This housing joins a robot's lower arm (joint J3) to its forearm (joint J4). Datum: J3 axis along y; x forward, z up; mm.
- J3 reducer at y −103: pilot 148 × 40, twelve M8 on 166.
- J3 motor at y −20, shaft straight into the reducer: flange 100, pilot 95, four M8 on 115. A cap closes its space at y 135.
- Ring between J3 motor and reducer, pressed in from the reducer's side: 100 outside, y −38.5 to −24.5. It carries the reducer input's seal and backs the motor's O-ring.
- J4 axis along x at z 250. Its 144 mm wheel turns in grease at x 56 to 81; a cover closes the room at x 85.
- Two pinion shafts, z 175.95, y 42.75 and 93.38: rear bearings 26 × 8, ending at x 14.
- J4 motor at x −2, y 133.38, z 175.95: pilot 50, four M5 on 70.
- Rear seal on the J4 axis: 80 outside.
- Steel stop: 96 from J3, 46° forward of vertical.
- Peak torque: 1,500 N m at J3, 140 at J4.
- Dusty; weight counts. 400 yearly.

Two crossing axes, a motor space and a gear room call for one rigid hollow body. Milling it from a block would waste most of the metal, and a metal die is hard to pay back at 400 a year. I have it sand cast in A356 with two cores, aged to T6, and machined from six sides: front, back, left, right, below and square to the stop.

The J3 motor has no coupling, so its 95 mm pilot bore must line up with the reducer's 148 mm seat. The motor bore runs right through the wall, and both are cut from the reducer's side in one holding.

Walls round the motor are mostly about 12 mm, with a thicker front. The gear room opens forward, so shafts and wheel go in from the cover's side. Its wall has a 77 mm radius round J4 at the mouth, and with the draft it leaves over 4 mm beyond the wheel's teeth. The floor carries both rear bearing seats, and two dowels locate the cover that holds the front ones.

CAD program (CadQuery, mm):

```python
"""Elbow housing."""

import math
import cadquery as cq

X, Y, Z = cq.Vector(1, 0, 0), cq.Vector(0, 1, 0), cq.Vector(0, 0, 1)
PITCH = {4: 0.7, 5: 0.8, 6: 1, 8: 1.25, 10: 1.5, 12: 1.75, 16: 2}
DRAFT = math.tan(math.radians(1.3))
STOCK = 3  # height of the cut over the stop's pad, which is cast 2 proud
LEAD_IN = 0.6
GLAND = {1.5: 1.15, 2: 1.5, 3: 2.3}  # room for an O-ring's cord: 23 to 25 % squeeze


class Screws:
    """Screws through one joint face. way points to the heads, grip is what they clamp."""

    def __init__(self, points, way, size, length, grip, through=0):
        self.points = points
        self.way = way
        self.size = size
        self.length = length
        self.grip = grip
        self.through = through  # thickness of the tapped piece, where the thread runs right through

    @property
    def thread(self):
        return self.through or self.length - self.grip + 2 * PITCH[self.size]

    @property
    def drilled(self):
        return self.through or self.thread + 3 * PITCH[self.size]

    def on(self, place):
        """The same screws, on a piece that stands at place."""
        points = [point(place, p) for p in self.points]
        return Screws(points, heading(place, self.way), self.size, self.length, self.grip, self.through)


class Motor:
    def __init__(self, plate, pilot, circle, screw):
        self.plate = plate
        self.pilot = pilot
        self.circle = circle
        self.screw = screw


def point(frame, p):
    return cq.Vector((frame * cq.Location(cq.Vector(p))).toTuple()[0])


def heading(frame, way):
    return point(frame, way) - point(frame, (0, 0, 0))


def square_to(way):
    return way.cross(Y if abs(way.y) < 0.9 else X).normalized()


def facing(at, way, across=None):
    """A place whose z points along way."""
    return cq.Location(cq.Plane(cq.Vector(at), across or square_to(way), way))


def polar(radius, angle):
    return radius * math.cos(math.radians(angle)), radius * math.sin(math.radians(angle))


def circle_of(at, way, diameter, count, start=0):
    return [point(facing(at, way), (*polar(diameter / 2, start + k * 360 / count), 0)) for k in range(count)]


def rectangle(u0, u1, v0, v1, r):
    return [(u0 + r, v0 + r, r), (u1 - r, v0 + r, r), (u1 - r, v1 - r, r), (u0 + r, v1 - r, r)]


def centres(a, b):
    """The distance between the shafts of two gears, each (module, teeth)."""
    return a[0] * (a[1] + b[1]) / 2


def motor_screws(motor, at, way, length):
    return Screws(circle_of(at, way, motor.circle, 4, 45), way, motor.screw, length, motor.plate)


J4_OFFSET = 250
MEDIUM_MOTOR = Motor(plate=12, pilot=95, circle=115, screw=8)
SMALL_MOTOR = Motor(plate=7, pilot=50, circle=70, screw=5)
MOTOR_PILOT_HEIGHT = 3
MOTOR_SEAT_DEPTH = MOTOR_PILOT_HEIGHT + GLAND[2]
SEAL_CARRIER = 100
CARRIER_WIDTH = 14


def motor_bore(motor, at, wall):
    shoulder = wall - MOTOR_SEAT_DEPTH
    return cq.Vector(at) - Y * wall, -Y, [(SEAL_CARRIER + 4, shoulder - CARRIER_WIDTH - 1), (SEAL_CARRIER, shoulder), (motor.pilot, wall)], (1,)


J4_SHAFT_BEARING = (10, 26, 8)
PIPE_SEAL = (60, 80, 8)
PLATE = 3
AXIS_BRACKET_REACH = 57  # from the axis to the end of its foot
AXIS_BRACKET_HOLES = [(9, v, 0) for v in (-15, 15)]
EAR_THICKNESS = 8
SHEET = 2  # flat covers
J3_CASE_FACE = -103
SLEEVE_START = -40
J3_MOTOR_FACE = -20
SLEEVE_END = 135
ELBOW_RADIUS = 94
ELBOW_BOSS = [(0, J3_CASE_FACE), (2 * ELBOW_RADIUS, J3_CASE_FACE), (2 * ELBOW_RADIUS, SLEEVE_START + 4), (150, SLEEVE_START + 16), (0, SLEEVE_START + 16)]
SLEEVE_OUTLINE = [(52, -93, 30), (88, -50, -6), (91, -32, 6), (85, 85, 12), (0, 60, 40), (-67, 68, 30), (-62, -88, 35), (0, -85, 40)]
SLEEVE_ROOM = [(46, -87, 24), (60, 73, 14), (0, 60, 29), (-61, 63, 24), (-58, -84, 27), (0, -83, 30)]
CAP_SCREWS = Screws([(x, SLEEVE_END, z) for x, z in ((88, 62), (77, -62), (-90, 55), (-90, -70))], Y, 5, 20, 10)
SLEEVE_SCREWS = [Screws([(97, 114, 55)], X, 5, 10, 0), Screws([(82, 114, -60)], X, 5, 10, 0, through=12)]  # they blank two threads for the user's equipment
J3_CASE_AT, J3_MOTOR_AT = (0, J3_CASE_FACE, 0), (0, J3_MOTOR_FACE, 0)
J3_CASE_DEPTH = 40 + GLAND[3]
J3_CASE_SEAT = (J3_CASE_AT, -Y, [(148, J3_CASE_DEPTH)])
J3_ROOM_LEAN = math.atan2(2, 21)
J3_ROOM = [(0, 0), (142, 0), (140, 39), (84, 39),
           (80 + 2 * 5 * math.sin(J3_ROOM_LEAN), 60 - 5 * math.cos(J3_ROOM_LEAN)), (80 - 2 * 5, 60), (0, 60)]  # with a chamfer of 5 at its end
J3_CASE_SCREWS = Screws(circle_of(J3_CASE_AT, -Y, 166, 12, 15), -Y, 8, 25, 12)
J3_MOTOR_PAD = (Y, J3_MOTOR_FACE, rectangle(-52, 52, -52, 52, 11), 3)
J3_MOTOR_SEAT = (J3_MOTOR_AT, Y, [(MEDIUM_MOTOR.pilot, MOTOR_SEAT_DEPTH)])
J3_MOTOR_BORE = motor_bore(MEDIUM_MOTOR, J3_MOTOR_AT, J3_MOTOR_FACE - J3_CASE_FACE - J3_CASE_DEPTH)
J3_MOTOR_SCREWS = motor_screws(MEDIUM_MOTOR, J3_MOTOR_AT, Y, 25)
J3_STOP_PLACE = cq.Location((0, 0, 0), (0, 1, 0), 46) * cq.Location((0, 0, ELBOW_RADIUS + 2))
J3_STOP_HALF, J3_STOP_SPAN, J3_STOP_HEIGHT = 30, (-124, -87), 20
J3_STOP_CORNERS = [point(J3_STOP_PLACE, (a * J3_STOP_HALF, 0, -2)) for a in (1, -1)]
J3_STOP_PAD = [(0, 0, ELBOW_RADIUS - 4), *((p.x, p.z, 4) for p in J3_STOP_CORNERS)]
J3_STOP_FLAT = (J3_STOP_HALF + 6, J3_STOP_SPAN[1] + 1)  # where the milled part of the pad ends
J3_STOP_SCREWS = Screws([(a * 20, -94.5, 0) for a in (-1, 1)], Z, 8, 35, J3_STOP_HEIGHT)
GEARBOX_PAD = -2
GEARBOX_FLOOR = 14
GEARBOX_FACE = 85
GEARBOX_OUTLINE = [(-42, 139, 28), (100, 139, 28), (152, 160, 26), (152, 213, 26), (0, J4_OFFSET, 92)]
GEARBOX_NECK, GEARBOX_NECK_DEPTH = rectangle(-62, 118, 40, 130, 12), 74
GEAR_COVER_SCREWS = Screws([(GEARBOX_FACE, y, z) for y, z in ((16, 332), (70, 302), (115, 263), (163, 225), (166, 158), (100, 122), (30, 121), (-42, 122), (-66, 180), (-83, 250), (-54, 314))], X, 6, 22, 11)
GEAR_COVER_DOWELS = [(GEARBOX_FACE, -52, 150), (GEARBOX_FACE, 167, 192)]
DOWEL, DOWEL_DEPTH = 6, 9
ELBOW_CABLE_AT, ELBOW_CABLE_HOLE = (0, 70), 30  # (y, z), through both walls of the sleeve
ELBOW_SOCKET_PAD = (X, 95, rectangle(-50, 34, 28, 104, 11), 3)
ELBOW_SOCKET_SCREWS = Screws([(95, y, z) for y, z in ((-28, 38), (26, 38), (26, 78))], X, 5, 14, 4)
MOTOR_PINION = (0.8, 20)
FIRST_WHEEL, FIRST_PINION = (0.8, 80), (1.25, 18)
SECOND_WHEEL, SECOND_PINION = (1.25, 63), (1.5, 20)
J4_WHEEL = (1.5, 94)
SECOND_SHAFT_ANGLE = -60
SECOND_Y, SECOND_DROP = polar(centres(J4_WHEEL, SECOND_PINION), SECOND_SHAFT_ANGLE)
TRAIN_Z = J4_OFFSET + SECOND_DROP
FIRST_Y = SECOND_Y + centres(SECOND_WHEEL, FIRST_PINION)
J4_MOTOR_AT = (GEARBOX_PAD, FIRST_Y + centres(FIRST_WHEEL, MOTOR_PINION), TRAIN_Z)
SET_PIN_RADIUS = 62
GEAR_ROOM = [(-16, 150, 18), (SECOND_Y, TRAIN_Z, 46), (FIRST_Y, TRAIN_Z, 40), (138, TRAIN_Z, 18), (138, 212, 16), (0, J4_OFFSET, 77)]
J4_REAR_PAD = 116
J4_MOTOR_PAD = rectangle(J4_MOTOR_AT[1] - 32, J4_MOTOR_AT[1] + 32, TRAIN_Z - 32, TRAIN_Z + 32, 8)
J4_REAR_SEAT = ((GEARBOX_PAD, 0, J4_OFFSET), -X, [(PIPE_SEAL[1], 10), (62, 18)])
J4_MOTOR_SEAT = (J4_MOTOR_AT, -X, [(SMALL_MOTOR.pilot, MOTOR_SEAT_DEPTH), (22, 18)])
J4_MOTOR_SCREWS = motor_screws(SMALL_MOTOR, J4_MOTOR_AT, -X, 16)
REAR_SHAFT_SEATS = [((GEARBOX_FLOOR, y, TRAIN_Z), X, [J4_SHAFT_BEARING[1:], (22, 10)]) for y in (FIRST_Y, SECOND_Y)]
J4_END_SCREWS = Screws([(GEARBOX_PAD, y, J4_OFFSET - 35) for y in (-35, 35)], -X, 5, 10, SHEET)
J4_BRACKET_PLACE = facing((GEARBOX_PAD, 0, J4_OFFSET + AXIS_BRACKET_REACH), -X, -Z)
J4_BRACKET_SCREWS = Screws(AXIS_BRACKET_HOLES, Z, 5, 12, PLATE + SHEET).on(J4_BRACKET_PLACE)
J4_COVER_EARS = [(82, 134), (112, 252)]
J4_COVER_SCREWS = Screws([(0, y, z) for y, z in J4_COVER_EARS], -X, 5, 16, EAR_THICKNESS)
ELBOW_BRACKET_PLACE = facing((0, -6, 157), -X, Y)
ELBOW_BRACKET_SCREWS = Screws(AXIS_BRACKET_HOLES, Z, 5, 10, PLATE).on(ELBOW_BRACKET_PLACE)
CLIP_BAND = 2.5
CLIP_TAB = 2
CONDUIT = 19
CLIP_SCREW = Screws([(CONDUIT / 2 + CLIP_BAND + 7, 0, 0)], Z, 6, 10, CLIP_TAB)
ELBOW_CLIPS = [facing((0, -45, 172), -X, -Z), facing((0, 68, 278), -X, Y)]
PLUG = 10
PLUG_PITCH = 1
PLUG_THREAD = 11
J4_PIN_PLUG = ((0, -SET_PIN_RADIUS - 2, J4_OFFSET), -X, GEARBOX_FLOOR + 1)
ELBOW_PLUGS = [*((cq.Vector(0, -52, 0) + way * ELBOW_RADIUS, way, 56) for way in (-X, -Z)), J4_PIN_PLUG]
ZERO_MARK = (3, 1.5)  # diameter, depth
ELBOW_MARKS = [((-ELBOW_RADIUS, -95, 0), -X)]


def tangents(arcs, inset=0):
    """Start, middle and end of each arc of an outline."""
    rounds = [(cq.Vector(u, v, 0), r - inset) for u, v, r in arcs]
    normals = []
    for (a, ra), (b, rb) in zip(rounds, rounds[1:] + rounds[:1]):
        normals.append(math.atan2((b - a).y, (b - a).x) - math.acos((ra - rb) / (b - a).Length))
    spans = []
    for k, (centre, r) in enumerate(rounds):
        sense = math.copysign(1, r)
        turn = sense * ((sense * (normals[k] - normals[k - 1])) % math.tau)
        angles = [normals[k - 1] + turn * f for f in (0, 0.5, 1)]
        spans.append([(centre.x + r * math.cos(t), centre.y + r * math.sin(t)) for t in angles])
    return spans


def outline(way, level, arcs, inset=0):
    """A closed outline across an axis: (y, z) across x, (x, z) across y."""
    sketch = cq.Workplane("YZ" if way.x else "XZ", origin=(way * level).toTuple())
    if len(arcs) == 1:
        u, v, r = arcs[0]
        return sketch.moveTo(u, v).circle(r - inset)
    spans = tangents(arcs, inset)
    sketch = sketch.moveTo(*spans[-1][2])
    for start, middle, end in spans:
        sketch = sketch.lineTo(*start).threePointArc(middle, end)
    return sketch.close()


def prism(way, arcs, start, end):
    sketch = outline(way, start, arcs)
    return sketch.extrude((end - start) * sketch.plane.zDir.dot(way))


def drafted(way, arcs, parting, end, inset=0):
    """An outline that narrows from the parting toward its end."""
    wires = [outline(way, level, arcs, inset + abs(level - parting) * DRAFT).val() for level in sorted((parting, end))]
    return cq.Workplane(obj=cq.Solid.makeLoft(wires, True))


def turned(profile, places):
    """A profile of (diameter, z) corners, turned and set at each place."""
    solid = (
        cq.Workplane("XZ")
        .polyline([(diameter / 2, z) for diameter, z in profile])
        .close()
        .revolve(360, (0, 0, 0), (0, 1, 0))
        .val()
    )
    return cq.Workplane("XY").newObject([solid.moved(place) for place in places])


def drill(points, way, diameter, depth):
    return turned([(0, -depth), (diameter, -depth), (diameter, 1), (0, 1)], [facing(p, way) for p in points])


def tap(screws):
    size, core = screws.size, screws.size - PITCH[screws.size]
    below = [] if screws.through else [(core, -screws.thread), (core, -screws.drilled)]
    profile = [(0, 0.5), (size, 0.5), (size, -screws.thread), *below, (0, -screws.drilled)]
    return turned(profile, [facing(p, screws.way) for p in screws.points])


def bore(at, way, steps, entered=()):
    """A stepped bore: the middle of its mouth, the way out of it, and (diameter, depth) from the mouth inward.

    entered are the inner steps that take a seal or a bearing, and have a lead-in like the mouth.
    """
    profile, depth = [(0, 0)], 0
    for k, (diameter, floor) in enumerate(steps):
        edge = [(diameter + 2 * LEAD_IN, -depth), (diameter, -depth - LEAD_IN)] if k in (0, *entered) else [(diameter, -depth)]
        profile += [*edge, (diameter, -floor)]
        depth = floor
    return turned([*profile, (0, -depth)], [facing(at, way)])


def mill(way, level, arcs, height):
    """A milled pad or pocket: its outline lies across way, with the floor at level."""
    return prism(way, arcs, level, level + height)


def elbow_skin():
    # the sleeve's closed end is drafted both ways
    closed_end = (
        cq.Workplane("XY")
        .polyline([
            (-150, SLEEVE_START + 150 * DRAFT), (0, SLEEVE_START), (150, SLEEVE_START + 150 * DRAFT),
            (150, SLEEVE_START - 20), (-150, SLEEVE_START - 20),
        ])
        .close()
        .extrude(200, both=True)
    )
    return (
        prism(Y, SLEEVE_OUTLINE, SLEEVE_START - 1, SLEEVE_END)
        .cut(closed_end)
        .union(turned(ELBOW_BOSS, [facing((0, 0, 0), Y)]))
        .union(prism(Y, J3_STOP_PAD, J3_CASE_FACE, SLEEVE_START + 3))
        .union(drafted(X, GEARBOX_NECK, 0, GEARBOX_NECK_DEPTH))
        .union(drafted(X, GEARBOX_OUTLINE, 0, GEARBOX_FACE, inset=-GEARBOX_FACE * DRAFT))
        .union(drafted(X, [(0, J4_OFFSET, J4_REAR_PAD / 2)], 0, GEARBOX_PAD))
        .union(drafted(X, J4_MOTOR_PAD, 0, GEARBOX_PAD))
    )


def elbow_rooms():
    return prism(Y, SLEEVE_ROOM, J3_MOTOR_FACE + 2, SLEEVE_END).union(turned(J3_ROOM, [facing(J3_CASE_AT, Y)]))


def gear_room():
    return drafted(X, GEAR_ROOM, GEARBOX_FACE, GEARBOX_FLOOR).faces("<X").edges().fillet(3)


def stop_flat():
    half, edge = J3_STOP_FLAT
    return (
        cq.Workplane(cq.Plane(J3_STOP_PLACE))
        .moveTo(0, (J3_CASE_FACE + edge) / 2)
        .rect(2 * half, edge - J3_CASE_FACE)
        .extrude(STOCK)
    )


elbow = (
    elbow_skin()
    .cut(elbow_rooms())
    .cut(gear_room())
    .cut(mill(*J3_MOTOR_PAD))
    .cut(mill(*ELBOW_SOCKET_PAD))
    .cut(stop_flat())
)
for seat in (J3_CASE_SEAT, J3_MOTOR_BORE, J3_MOTOR_SEAT, J4_REAR_SEAT, J4_MOTOR_SEAT, *REAR_SHAFT_SEATS):
    elbow = elbow.cut(bore(*seat))
elbow = elbow.cut(drill([(100, *ELBOW_CABLE_AT)], X, ELBOW_CABLE_HOLE, 200))
elbow = elbow.cut(drill(GEAR_COVER_DOWELS, X, DOWEL, DOWEL_DEPTH))
for screws in (J3_CASE_SCREWS, J3_MOTOR_SCREWS, CAP_SCREWS, *SLEEVE_SCREWS, GEAR_COVER_SCREWS, ELBOW_SOCKET_SCREWS, J4_MOTOR_SCREWS, J4_COVER_SCREWS,
               J4_BRACKET_SCREWS, J4_END_SCREWS, ELBOW_BRACKET_SCREWS, J3_STOP_SCREWS.on(J3_STOP_PLACE), *(CLIP_SCREW.on(place) for place in ELBOW_CLIPS)):
    elbow = elbow.cut(tap(screws))
for at, way, depth in ELBOW_PLUGS:
    elbow = elbow.cut(drill([at], way, PLUG - PLUG_PITCH, depth)).cut(drill([at], way, PLUG, PLUG_THREAD))
for at, way in ELBOW_MARKS:
    elbow = elbow.cut(drill([at], way, *ZERO_MARK))

result = elbow
```
